Each wheel of a small combat robot spins on a fixed axle held at both ends. Distances in mm run outward from the inner face of the nylon side rail.

- Rail: a 5.0 reamed hole from 6.3 to 9.5, then a socket to 12.5, 10.6 round and 7.2 across two flats. An M3 screw with a 6.9 flange comes from inside, in a counterbore that ends at 6.3.
- Two 625 bearings, 5 bore, inner ring 8.5 outside: one from 13.5 to 18.5, the other from 33 to 38. The wheel must slide off outward.
- Nylon guard: a 5.2 hole from 38.4 to 42, and an M3 screw from outside.

The tyre's centre is at 30. A landing puts 650 N there, square to the axle. The axle must not turn while either screw is tightened. Eight are needed a year.

Held at both ends, the axle puts about 445 N on the guard, 4.7 mm from the middle of the outer bearing. That gives 2,100 N mm on a tapped 5 mm section of 10.5 mm³, or 200 MPa. Turned 42CrMo4 takes this easily, with reserve for play in the guard.

The journal is 4.98 mm, so the bearings slide on and off by hand. Total length is 35.7 mm. The inner spigot is 3.2 mm long and fills the rail's hole, which lets the screw's flange seat on steel instead of only squeezing nylon.

A 10 mm collar, 3.5 mm long, has two milled flats 7 mm apart. They sit in the rail's socket and stop the axle from turning. Beyond the collar a 6.6 mm shoulder, 0.5 mm long, touches only the bearing's inner ring. Both ends are tapped M3, 7.5 mm deep.

CAD program (FreeCAD, mm):

```python
"""Axle. The spigot passes through the rail, so that the inner screw's flange seats on steel; the collar's flats keep it from turning.
The origin lies at the spigot's end, 6.3 from the rail's inner face, and z points outward; the Y values below count from the robot's centre plane, 53 inside that face."""

from math import radians, tan

import FreeCAD as App
import Part
from FreeCAD import Vector

LEAD = 0.3
TAP_RUN = 2
AXLE_D, AXLE_COLLAR_D, AXLE_AF, AXLE_SHOULDER_D, AXLE_THREAD = 4.98, 10, 7, 6.6, 7.5
AXLE_Y0, AXLE_COLLAR_YS, AXLE_SHOULDER_Y, AXLE_Y1 = 59.3, (62.5, 66), 66.5, 95
ORIGIN, AXIS = Vector(0, 0, 0), Vector(0, 0, 1)


def half_section(*points):
    """The section of a round piece, as (radius, z)."""
    corners = [Vector(0, radius, z) for radius, z in points]
    return Part.Face(Part.makePolygon(corners + corners[:1]))


def drill_point(d):
    return d / 2 / tan(radians(59))


def tapped(d, core, length, end=0, way=1):
    """The section of a blind tapped hole on the axis."""
    points = [(0, 0), (d / 2, 0), (d / 2, length), (core / 2, length), (core / 2, length + TAP_RUN), (0, length + TAP_RUN + drill_point(core))]
    return half_section(*[(r, end + way * z) for r, z in points])


AXLE_L, AXLE_SHOULDER_Z, AXLE_COLLAR_ZS = AXLE_Y1 - AXLE_Y0, AXLE_SHOULDER_Y - AXLE_Y0, [y - AXLE_Y0 for y in AXLE_COLLAR_YS]

collar, shoulder, r, (low, high) = AXLE_COLLAR_D / 2, AXLE_SHOULDER_D / 2, AXLE_D / 2, AXLE_COLLAR_ZS
axle = half_section((0, 0), (r - LEAD, 0), (r, LEAD), (r, low), (collar - LEAD, low), (collar, low + LEAD), (collar, high), (shoulder, high),
                    (shoulder, AXLE_SHOULDER_Z), (r, AXLE_SHOULDER_Z), (r, AXLE_L - LEAD), (r - LEAD, AXLE_L), (0, AXLE_L)).revolve(ORIGIN, AXIS, 360)
axle = axle.common(Part.makeBox(2 * AXLE_COLLAR_D, AXLE_AF, AXLE_L, Vector(-AXLE_COLLAR_D, -AXLE_AF / 2, 0)))
for end, way in ((0, 1), (AXLE_L, -1)):
    axle = axle.cut(tapped(3, 2.5, AXLE_THREAD, end, way).revolve(ORIGIN, AXIS, 360))

result = axle
Part.show(result)
```
